Fingers turn this screw to lock a caliper's sliding head, without tools and within half a turn. It runs in an M3 × 0.5 thread through the head's 4.2 mm steel wall and presses a bronze strip that lies 4.9 mm below the wall's outer face; a plastic cover stands 1.5 mm outside that face, with a slot 4 mm wide for the screw, and the surface on which the caliper lies is 3.3 mm from the screw's axis. Holding the head takes about 83 N at the tip, or 0.05 Nm, with oily fingers, and 100,000 screws are needed a year.

With the bench 3.3 mm from the axis, the grip can be 6 mm across and no more than a little over. I make it 6 mm long as well, with 14 flutes 0.3 mm deep for oily fingers. At 3 mm radius, 0.05 Nm is about 17 N at the rim.

The screw is 15 mm long. The M3 thread covers 5.7 mm, more than the 4.2 mm wall, so the wall stays fully engaged through the short locking turn. Next comes a collar, 4.5 mm across and 2 mm long, which carries the grip clear of the plastic cover. The tip is chamfered to 2 mm and flat, to press the bronze without digging in.

Brass rod drawn with the flutes already in it needs only turning, threading and facing. Nickel plating protects it from sweat.

The part in OpenSCAD (millimetres):

```openscad
// Lock screw.

$fn = 96;

LOCK_THREAD = 3;
LOCK_SHANK = 7;
LOCK_COLLAR_D = 4.5;
LOCK_COLLAR_L = 2;
LOCK_HEAD_D = 6;
LOCK_HEAD_L = 6;
LOCK_CHAMFER = 0.4;
FLUTES = 14;
FLUTE_DEPTH = 0.3;
LOCK_HEAD_Z = LOCK_SHANK + LOCK_COLLAR_L;
LOCK_TOP = LOCK_HEAD_Z + LOCK_HEAD_L;

// A solid of revolution about Z from [radius, z] points that start and end on the axis.
module turned(profile) {
    rotate_extrude()
        polygon(profile);
}

// The section of a ribbed rod; rib lists [part of a pitch, depth] for one rib.
function ribbed_circle(d, count, rib) = [
    for (i = [0 : count - 1], p = rib)
        let (angle = (i + p[0]) * 360 / count)
            (d / 2 - p[1]) * [cos(angle), sin(angle)]
];

FLUTED_ROD = ribbed_circle(LOCK_HEAD_D, FLUTES, [[0, 0], [0.4, 0], [0.6, FLUTE_DEPTH], [0.8, FLUTE_DEPTH]]);
LOCK_PROFILE = [
    [1, 0],
    [LOCK_THREAD / 2, 0.4],
    [LOCK_THREAD / 2, LOCK_SHANK - 0.5],
    [LOCK_COLLAR_D / 2, LOCK_SHANK],
    [LOCK_COLLAR_D / 2, LOCK_HEAD_Z]
];

r = LOCK_HEAD_D / 2;

module screw() {
    intersection() {
        linear_extrude(height = LOCK_TOP)
            polygon(FLUTED_ROD);
        turned(concat(
            [[0, 0]],
            LOCK_PROFILE,
            [
                [r + 1, LOCK_HEAD_Z],
                [r + 1, LOCK_TOP - 1 - LOCK_CHAMFER],
                [r - LOCK_CHAMFER, LOCK_TOP],
                [0, LOCK_TOP]
            ]
        ));
    }
}

screw();
```
